- Holds a drone pilot's live-view camera, and a buzzer, at the nose.
- Datum: a mast's axis on the plate's top face; x forward. The plate ends at x = 23.
- The mast's foot lies on top of this part and clamps it: M3 screws at y = ±17, 3 mm pegs at y = +10 and y = -8. Its base is a cross 3 mm thick, 43 mm along y and 19 mm along x, and its socket is 9.5 mm across.
- Camera: 22 mm wide, 22 high, 12 deep, 10 g. M2 threads in the middle of both sides. The lens, 15 mm across, reaches 19 mm ahead of them.
- Aim: any angle from level to 15° down, then fixed.
- Buzzer: 14 mm across, 4 mm high, sounding downward past the plate.
- One per aircraft, 10,000 a year.

Ten grams need little metal, so this is one blank of 1.21 mm 5052-H32: pierced and cut in one die, both cheeks bent up, then anodised. The alloy bends without cracking at an inside radius equal to its thickness.

The cheeks stand 22 mm apart, and the camera turns on its two side screws. Their axis is 14.5 mm up. The camera's corners swing on a 12.5 mm radius, so they clear the floor at 13.3 mm at any angle. The lens clears it by 1.1 mm at 15° down. With the axis at x = 19 the corners also stay 6.5 mm from the mast's axis, clear of its socket, and pass the front end of the foot's base by 1.5 mm.

A 44 mm crossbar takes the 3.3 mm screw holes, and two 3.1 mm holes let the pegs through. In front a round nose, 15 mm wide, carries the buzzer underneath at x = 33, which is 3 mm clear of the plate's edge.

The model, in CadQuery:

```python
"""Camera bracket."""

import cadquery as cq

TAB_SLOT_V = 17
M2_CLEAR = 2.2
M3_CLEAR = 3.3
PEG_PLAY = 0.1
MAST_U = 67
MAST_PEGS, MAST_PEG_D = [(0, 10), (0, -8)], 3  # under the mast's foot; unequal, so that it fits only one way round
MAST_FOOT_SPUR = 19
EYE_U = 86
EYE_Z = 14.5
EYE_BODY = (12, 22, 22)
BRACKET_T, BRACKET_R, BRACKET_BAR, BRACKET_CHEEK, BRACKET_TONGUE = 1.21, 1.21, 10, 9, 18
BUZZER_U = 100
BRACKET_NOSE_D = 15


def bracket_base():
    """The flat part of the small camera's bracket, about the mast: a bar for the screws, a tongue, and a nose for the buzzer."""
    front, flat = EYE_U - MAST_U, EYE_BODY[1] / 2 - BRACKET_R
    tongue = (
        cq.Workplane("XY")
        .center((front - MAST_FOOT_SPUR / 2) / 2, 0)
        .rect(front + MAST_FOOT_SPUR / 2, BRACKET_TONGUE)
        .extrude(BRACKET_T)
        .edges("|Z")
        .fillet(1.5)
    )
    cheek = cq.Workplane("XY").center(front, 0).rect(BRACKET_CHEEK, 2 * flat).extrude(BRACKET_T)
    nose = (
        cq.Workplane("XY")
        .center((front + BUZZER_U - MAST_U) / 2, 0)
        .slot2D(BUZZER_U - EYE_U + BRACKET_NOSE_D, BRACKET_NOSE_D)
        .extrude(BRACKET_T)
    )
    return (
        cq.Workplane("XY")
        .slot2D(2 * TAB_SLOT_V + BRACKET_BAR, BRACKET_BAR, 90)
        .extrude(BRACKET_T)
        .union(tongue)
        .edges("|Z")
        .filter(lambda e: abs(abs(e.Center().x) - BRACKET_BAR / 2) < 0.01 and abs(abs(e.Center().y) - BRACKET_TONGUE / 2) < 0.01)
        .fillet(1)
        .union(cheek)
        .union(nose)
        .edges("|Z")
        .filter(lambda e: abs(e.Center().x - front - BRACKET_CHEEK / 2) < 0.01 and abs(e.Center().y) < flat - 1)
        .fillet(1)
    )


front, inside = EYE_U - MAST_U, EYE_BODY[1] / 2
eye = cq.Workplane("XY", origin=(front, 0, EYE_Z))
opening = eye.box(2 * BRACKET_CHEEK, 2 * inside, 2 * (EYE_Z - BRACKET_T)).edges("|X").fillet(BRACKET_R)
cheeks = (
    cq.Workplane("XZ", origin=(front, 0, 0))
    .slot2D(2 * EYE_Z + BRACKET_CHEEK, BRACKET_CHEEK, 90)
    .extrude(2 * inside, both=True)
)
pivot = cq.Workplane("XZ", origin=(front, 0, EYE_Z)).circle(M2_CLEAR / 2).extrude(2 * inside, both=True)

result = (
    eye.box(BRACKET_CHEEK, 2 * (inside + BRACKET_T), 2 * EYE_Z)
    .edges("|X")
    .fillet(BRACKET_R + BRACKET_T)
    .cut(opening)
    .intersect(cheeks)
    .union(bracket_base())
    .copyWorkplane(cq.Workplane("XY", origin=(0, 0, BRACKET_T)))
    .pushPoints([(0, TAB_SLOT_V), (0, -TAB_SLOT_V)])
    .hole(M3_CLEAR)
    .copyWorkplane(cq.Workplane("XY", origin=(0, 0, BRACKET_T)))
    .pushPoints(MAST_PEGS)
    .hole(MAST_PEG_D + PEG_PLAY)
    .cut(pivot)
)
```
